Design the end of a drone's fuselage, which holds the tailplane and the fin. It runs from y 1090 to y 1330 mm behind the firewall; z is height above ground.

- Front: skin 53 mm wide, z 203 to 275. The shell ahead is open, its inside 1.6 mm under the skin.
- Tailplane: passes right through at z 246, from y 1191 to y 1330, about 16 mm thick. It slides in from the side and is glued. Up to 30 N, up or down.
- Fin: its root sits at z 276, from y 1119 to y 1330, 21 mm thick. A 10 x 6 mm spar, long side fore and aft, reaches 18 mm below the root at y 1266. Up to 10 N sideways, 110 mm above the root.
- Elevator: hinged at y 1331, with a horn on its underside at the centre, driven by a rod inside the cone.

Five a year, and light, because it sits far behind the balance point.

Two flying surfaces have to line up with each other here, so I make both seats in one piece. PA12 powder printing gives the inner walls without tooling. The skin is 1.6 mm, with an 8 mm spigot at the front.

The tailplane's opening is its own section plus 0.1 mm. A sleeve about 1.4 mm thick joins the two side openings, so the glue holds across the full width of the cone and not just on two thin edges.

For the fin, a pedestal with the fin's outline rises from the sloping deck to z 276. Under it is a socket for the spar, 10.2 x 6.2 mm with 2.4 mm walls. The side load makes 10 N × 110 mm = 1.1 N·m. Over a socket 18 mm deep and 10 mm wide that presses with about 2 MPa, which nylon takes easily.

Below the tailplane the last 18 mm of the cone is cut away, so that the elevator's horn can swing.

The part in CadQuery (millimetres):

```python
"""Tail cone."""

import math
import cadquery as cq

FUSELAGE = [
    (6, 55, 174, 276, 10, 9), (60, 61, 171, 285, 7, 4.5), (130, 67, 170, 294, 6, 3.4), (190, 71, 170, 303, 6, 3.3),
    (240, 74, 170, 316, 6, 3.5), (280, 75, 170, 331, 6, 3.8), (316, 76, 170, 347, 6, 4), (380, 75, 173, 350, 6, 4.4),
    (474, 72, 180, 346, 6, 4.4), (560, 67, 182, 330, 6, 4), (624, 62, 183, 307, 6, 3.5), (745, 51, 184, 298, 6, 3),
    (800, 45, 187, 294, 5.5, 3), (960, 34, 196, 283, 4.5, 3), (1120, 25, 205, 274, 4, 3), (1330, 13, 214, 268, 3.5, 3)]
WIDEST_Z = 238
WALL = 1.6
CONE_START = 1090
TAIL_END = 1330
SPIGOT, SPIGOT_PLAY = 8, 0.1
TAIL_SECTION = [(0.5, -0.036, 150), (0.1, -0.04, 35), (-0.12, 0, 5.6), (0.1, 0.04, 35), (0.5, 0.036, 150)]
TAILPLANE_Z = 246
TAILPLANE_HALF = 348
FIN_Z = 276
FIN_HEIGHT = 250
TAIL_SPAR = (10, 6)
FIN_SPAR_Y = 140
FIN_SOCKET = 18


def station(y):
    """The fuselage's sizes at y, on curves through its rows that never overshoot them."""
    k = min(max(sum(row[0] <= y for row in FUSELAGE) - 1, 0), len(FUSELAGE) - 2)

    def slope(i, column):
        pairs = [(FUSELAGE[j], FUSELAGE[j + 1]) for j in (max(i - 1, 0), min(i, len(FUSELAGE) - 2))]
        p, q = ((b[column] - a[column]) / (b[0] - a[0]) for a, b in pairs)
        return 2 * p * q / (p + q) if p * q > 0 else 0

    a, b = FUSELAGE[k], FUSELAGE[k + 1]
    h = b[0] - a[0]
    t = (y - a[0]) / h
    return [(1 + 2 * t) * (1 - t) ** 2 * a[c] + t * (1 - t) ** 2 * h * slope(k, c) + t * t * (3 - 2 * t) * b[c] + t * t * (t - 1) * h * slope(k + 1, c) for c in range(1, 6)]


def hoop(y, depth, sizes=None):
    """The fuselage's outline at y, depth under its skin."""
    half, belly, deck, below, above = sizes or station(y)
    edges = []
    for way, high, power in ((1, deck - WIDEST_Z, above), (-1, WIDEST_Z - belly, below)):
        turns = [(math.cos(k * math.pi / 24), math.sin(k * math.pi / 24)) for k in range(25)]
        unit = [(c / (r := (abs(c) ** power + abs(s) ** power) ** (1 / power)), s / r) for c, s in turns]
        points = [cq.Vector(way * (half - depth) * c, y, WIDEST_Z + way * (high - depth) * s) for c, s in unit]
        rise = cq.Vector(0, 0, way * (high - depth) * math.pi / 24)
        edges.append(cq.Edge.makeSpline(points, tangents=[rise, rise * -1], parameters=list(range(25)), scale=False))
    return cq.Wire.assembleEdges(edges)


def hull(y0, y1, depth=0):
    steps = max(round((y1 - y0) / 16), 3)
    return cq.Workplane(obj=cq.Solid.makeLoft([hoop(y0 + (y1 - y0) * k / steps, depth) for k in range(steps + 1)]))


def plug(y0, y1, depth):
    """The largest straight plug that lies depth under the skin all the way from y0 to y1."""
    sizes = [pick(a, b) for pick, a, b in zip((min, max, min, min, min), station(y0), station(y1))]
    return cq.Workplane(obj=cq.Solid.extrudeLinear(hoop(y0, depth, sizes), [], cq.Vector(0, y1 - y0, 0)))


def slide(p, along, x):
    """The point at x on the line through p."""
    return p + along * ((x - p.x) / along.x)


class Panel:
    """A straight-tapered flying surface: x runs out along the span, y aft, z through its thickness.
    Its skins lie flat between rolled bends. Corners are (part of chord, height in chords, outer radius), from below round the nose;
    flap is the distance of the rear spar from the section's sharp end."""

    def __init__(self, corners, root, tip, length, sweep, flap):
        self.corners, self.root, self.tip, self.length, self.sweep, self.flap = corners, root, tip, length, sweep, flap
        ring = [(1, 0), *(c[:2] for c in corners), (1, 0)]
        self.normals = [self.ruling(*a).cross(self.point(0, *b) - self.point(0, *a)).normalized() for a, b in zip(ring, ring[1:])]
        self.aft, self.up = (self.normals[-1] + self.normals[0]).normalized(), (self.normals[-1] - self.normals[0]).normalized()
        self.wedge = self.normals[-1].getAngle(self.up)

    def chord(self, x):
        return self.root + (self.tip - self.root) * x / self.length

    def point(self, x, u, v=0):
        return cq.Vector(x, self.sweep * x / self.length + u * self.chord(x), v * self.chord(x))

    def ruling(self, u, v=0):
        return (self.point(self.length, u, v) - self.point(0, u, v)).normalized()

    def bends(self):
        """Each bend's axis (a point and a direction), outer radius, and the outward normals before and after it."""
        return [(self.point(0, u, v) - (a + b) * (r / (1 + a.dot(b))), self.ruling(u, v), r, a, b) for (u, v, r), a, b in zip(self.corners, self.normals, self.normals[1:])]

    def half_thick(self, back, depth=0):
        return back * math.tan(self.wedge) - depth / math.cos(self.wedge)

    def rear(self, x, depth, back, side):
        """A point back from the sharp end: on the lower face (side -1) or on the upper one (1)."""
        p = self.point(x, 1) - self.aft * back + self.up * (side * self.half_thick(back, depth))
        return slide(p, self.ruling(1), x)

    def solid(self, x0, x1, depth, back):
        """The section at x0, depth under the skin, carried straight to x1."""
        low, high = (self.rear(x0, depth, back, side) for side in (-1, 1))
        outline = cq.Workplane("YZ", origin=(x0, 0, 0)).moveTo(low.y, low.z)
        for centre, along, r, a, b in self.bends():
            arc = [slide(centre + n * (r - depth), along, x0) for n in (a, (a + b).normalized(), b)]
            start, middle, end = ((p.y, p.z) for p in arc)
            outline = outline.lineTo(*start).threePointArc(middle, end)
        return outline.lineTo(high.y, high.z).close().extrude(x1 - x0)


TAILPLANE = Panel(TAIL_SECTION, root=205, tip=205, length=TAILPLANE_HALF, sweep=0, flap=66)
FIN = Panel(TAIL_SECTION, root=270, tip=160, length=FIN_HEIGHT, sweep=110, flap=66)
TAILPLANE_AT = (0, TAIL_END - TAILPLANE.root + TAILPLANE.flap, TAILPLANE_Z)
FIN_AT = (0, TAIL_END - FIN.root + FIN.flap, FIN_Z)


def fin_stick(width, height, length, z):
    """An upright stick on the fin spar's axis, its foot at z."""
    return cq.Workplane("XY", origin=(0, FIN_AT[1] + FIN_SPAR_Y, z)).rect(height, width).extrude(length)


def length_of_shell(y0, y1, outside=(), inside=()):
    """A length of fuselage with a spigot at its front; outside are pads added to its skin, inside are kept of its room."""
    room = hull(y0 + 2, y1 + 1, WALL)
    for kept in inside:
        room = room.cut(kept)
    shell = hull(y0, y1)
    for pad in (plug(y0 - SPIGOT, y0 + 1, WALL + SPIGOT_PLAY), *outside):
        shell = shell.union(pad)
    return shell.cut(room).cut(plug(y0 - SPIGOT - 1, y0 + 3, 2 * WALL + SPIGOT_PLAY + 0.2))


def make_tail_cone():
    pedestal = FIN.solid(0, -FIN_SOCKET, 0, FIN.flap + 1).rotate((0, 0, 0), (0, 1, 0), -90).translate(FIN_AT)
    socket = fin_stick(TAIL_SPAR[0] + 5, TAIL_SPAR[1] + 5, FIN_SOCKET + 3, FIN_Z - FIN_SOCKET - 4)
    saddle = TAILPLANE.solid(-40, 40, -1.5, TAILPLANE.flap - 3).translate(TAILPLANE_AT)
    # room for the elevator's horn
    horn_room = cq.Workplane("XY", origin=(-30, TAIL_END - 18, 200)).box(60, 23, TAILPLANE_Z - 200, centered=False)
    return (
        length_of_shell(CONE_START, TAIL_END, [pedestal], [saddle, socket])
        .cut(TAILPLANE.solid(-42, 42, -0.1, TAILPLANE.flap - 5).translate(TAILPLANE_AT))
        .cut(fin_stick(TAIL_SPAR[0] + 0.2, TAIL_SPAR[1] + 0.2, FIN_SOCKET + 2, FIN_Z - FIN_SOCKET - 0.3))
        .cut(horn_room)
    )


result = make_tail_cone()
```
